We need a guide for the piston rod of a small air gripper. The rod is polished stainless steel, 7.97 mm in diameter, and slides 5 mm each way at 100 mm/s in grease. The guide sits in the aluminium body, in a 12 mm hole that is 4.7 mm deep from the floor of the cylinder. An O-ring lies just past the bottom of that hole, in a narrower recess 10.5 mm across and 2 mm deep, and the guide has to close this groove. The piston stops against the cylinder's floor around the hole and must never strike the guide. It goes in from the cylinder side and stays for life. The far end of the rod has its own guide, so side loads are small in normal work, but they reach 290 N if a jaw is blocked. Quantity: 400 a year.

Phosphor bronze runs well on a polished stainless rod with grease, and a plain ring of it can be turned complete in one chucking, which keeps bore and outside concentric.

The outside is 12.04 mm, a 0.04 mm press in the 12 mm hole, so nothing else has to hold it. Pressing closes the bore, so I turn it to 8.02 mm and expect about 8.00, which leaves the rod some 0.03 mm. The side load gives 290 / (8 × 3.9) = 9 MPa there, which bronze takes easily.

At 4.5 mm long, it reaches the bottom of the hole, where its flat end forms one wall of the O-ring's groove. Its other end then lies 0.2 mm below the cylinder's floor, out of the piston's way. All four edges have 0.3 mm chamfers, which start the press and let the rod in without scraping.

CAD program (CadQuery, mm):

```python
"""Rod bush."""

import cadquery as cq

LEAD_IN = 0.3
ROD_BORE = 8
BUSH_D = 12
BUSH_L = 4.5
BUSH_PRESS = 0.04
BUSH_BORE = ROD_BORE + 0.02  # closes to size as the bush is pressed in

bush = (
    cq.Workplane("XY")
    .circle((BUSH_D + BUSH_PRESS) / 2)
    .circle(BUSH_BORE / 2)
    .extrude(-BUSH_L)
    .edges("%CIRCLE")
    .chamfer(LEAD_IN)
)

result = bush
```
